Please draw the upright piece that carries the wire spool on a welding robot. The origin is the spool's axis, x runs level and z up.

A steel shelf lies under your piece, its top at z −47, from x −57 to 81. Two 6 mm gussets stand on the shelf behind it, centred on x −49 and 73, and reach z 41. A flat steel arm lies against your piece's front face, sloping at 25°. It is drawn up from behind by M8 screws at (−30.8, 14.4) and (30.8, −14.4), and an M12 screw for the spool's hub passes through at the origin.

A full spool weighs 16 kg and its centre is 67 mm in front of that face. Count double for hard stops. Shelf, gussets and your piece never come apart again, and live in a dusty shop; 200 a year.

A flat plate is enough here, because shelf and gussets give the depth. It is laser cut from 6 mm S235, which welds to its neighbours without trouble, and powder coated with the finished holder.

The spool's couple is 2 × 16 × 9.81 × 0.067 = 21 N m. The weakest section runs through the hub's hole: (134 − 13.5) × 6²/6 = 723 mm³, so 29 N/mm² even if the gussets did nothing.

The plate is 134 mm wide and stops 2 mm short of the shelf at each end. It is 90 mm high and ends 2 mm above the gussets. A 13.5 mm hole takes the M12 screw and two 9 mm holes take the M8s. The M8 heads stay more than 8 mm clear of the nearer gusset, so a key gets in from behind. The outer corners are rounded to 2 mm.

The part in CadQuery (millimetres):

```python
"""Spool head, drawn flat: x runs level and y up, and the spool's axis is at (-105, 445). The front face, against the arm, lies on z = 0, and the back on z = 6."""

import math
import cadquery as cq


def polar(radius, angle, at=(0, 0)):
    return at[0] + radius * math.cos(math.radians(angle)), at[1] + radius * math.sin(math.radians(angle))


CLEAR = {3: 3.4, 4: 4.5, 5: 5.5, 6: 6.6, 8: 9, 10: 11, 12: 13.5, 16: 18}
POST_SPAN = (190, 392)
SPOOL_AT = (-105, 445)
SPOOL_TILT = 25
HEAD_T = 6
SHELF_TOP = POST_SPAN[1] + HEAD_T
SPOOL_HEAD = (-160, -26, SHELF_TOP, SHELF_TOP + 90, 2)
HEAD_SCREW_REACH = (-34, 34)  # from the hub, along the arm
HEAD_SCREWS = [polar(reach, 180 - SPOOL_TILT, SPOOL_AT) for reach in HEAD_SCREW_REACH]

u0, u1, v0, v1, r = SPOOL_HEAD

head = (
    cq.Workplane("XY")
    .moveTo((u0 + u1) / 2, (v0 + v1) / 2)
    .rect(u1 - u0, v1 - v0)
    .extrude(HEAD_T)
    .edges("|Z")
    .fillet(r)
    .faces(">Z")
    .workplane(origin=(0, 0, HEAD_T))
    .pushPoints([SPOOL_AT])
    .hole(CLEAR[12])
    .pushPoints(HEAD_SCREWS)
    .hole(CLEAR[8])
)

result = head
```
